A robot's hollow aluminium forearm has a round opening that is closed by a flat cover. This part seals between them. Positions count from the opening's centre.

- Forearm: opening 84 mm across, as cast, in a flat machined face 130 mm across.
- Cover: flat disc, 126 mm across and 3 mm thick.
- Four M6 screws on a 108 mm circle go through cover and seal; each clamps with about 3.5 kN.
- The screws are 16 mm long and need 10 mm of thread in the forearm.
- Keep out dust and water jets (IP65). There may be traces of gear oil.
- The cover comes off now and then, and the seal should be usable again.
- 1,000 a year.

Both faces are flat and the screws pass through the seal, so a flat ring cut from sheet is enough; a moulded profile would need a groove in one of the faces. NBR withstands gear oil and springs back when the cover is taken off.

The outside follows the cover at 126 mm. The inside is 88 mm, 2 mm clear of the opening all round, so that the rough cast edge neither cuts the rubber nor leaves a lip hanging in. Between the inside and each 6.6 mm screw hole 6.7 mm of rubber remain, which is the actual barrier.

The four screws press on about 6,250 mm² with 14 kN, or 2.2 MPa on average. At 1.5 mm thick the rubber evens out small faults in the faces, and the screws still have 11.5 mm of thread. A simple blade die cuts outline, window and holes in one stroke.

The part in CadQuery (millimetres):

```python
"""Cover gasket."""

import cadquery as cq

CLEAR = {3: 3.4, 4: 4.5, 5: 5.5, 6: 6.6, 8: 9, 10: 11, 12: 13.5, 16: 17.5, 24: 26}
GASKET = 1.5
ARM_WINDOW_D = 84
COVER_D = 126
COVER_BOLTS = (6, 4, 108, 16)

size, count, diameter = COVER_BOLTS[:3]

plate = (
    cq.Workplane("XY")
    .circle(COVER_D / 2)
    .circle((ARM_WINDOW_D + 4) / 2)
    .polarArray(diameter / 2, 180 / count, 360, count)
    .circle(CLEAR[size] / 2)
    .extrude(GASKET)
)

result = plate
```
